This part is the floor that a full drum of welding wire stands on, 520 mm across and 2,600 N, on the side of a robot's column. From the column's face, which is 480 mm wide, it rests on a back plate 430 mm wide and 8 mm thick, and on a cross tube 50 mm wide and 430 mm long centred 308 mm out. A 2 mm rim will be welded upright on its edge to keep the drum aboard, and a 2 mm skirt will hang below it; 60 are made a year, for a shop where drums are set down by forklift.

The drum fixes the plan. Between the rims I want 528 mm, 4 mm of play a side, so the plate is 532 mm wide. At the column it narrows to 492 mm over the first 120 mm, close to the column's own width. It reaches 638 mm out, so the drum need not be set down exactly. The outer corners are cut by 30 mm, where a forklift would catch them. The skirt hangs 6 mm inside the plate's sides and end, but as drawn its corners are square and stand out 11 mm past the cuts. So I've asked the skirt's designer to cut them by 30 mm too before it is made, which will put them 8 mm inside the plate's cuts.

Past the cross tube the plate overhangs by 305 mm. With the drum against the outer rim and standing on its edge, about 1,440 N bears beyond the tube, on average 190 mm out, so the moment is 1,440 × 0.19 = 274 N m. In 6 mm plate that is 274,000 / 3,192 = 86 N/mm², even without the skirt's help.

I cut it by laser from S235. It stays flat and has no holes or folds, since rim, skirt and supports are all welded on.

The part in CadQuery (millimetres):

```python
"""Shelf."""

import cadquery as cq

COLUMN_X = 240
COLUMN_Y = 292
DECK_T = 6
SHELF_END = 924
SHELF_HALF = 260
SHELF_FLARE = 120
SHELF_LEDGE = 6
SHELF_CHAMFER = 30


def shelf_side(more, corner):
    """From the column to the far edge."""
    half, end = SHELF_HALF + more, SHELF_END - COLUMN_Y + more
    return [(COLUMN_X + more, 0), (half, SHELF_FLARE), (half, end - corner), (half - corner, end)]


side = shelf_side(SHELF_LEDGE, SHELF_CHAMFER)
result = (
    cq.Workplane("XY")
    .polyline(side + [(-x, y) for x, y in side[::-1]])
    .close()
    .extrude(DECK_T)
)
```
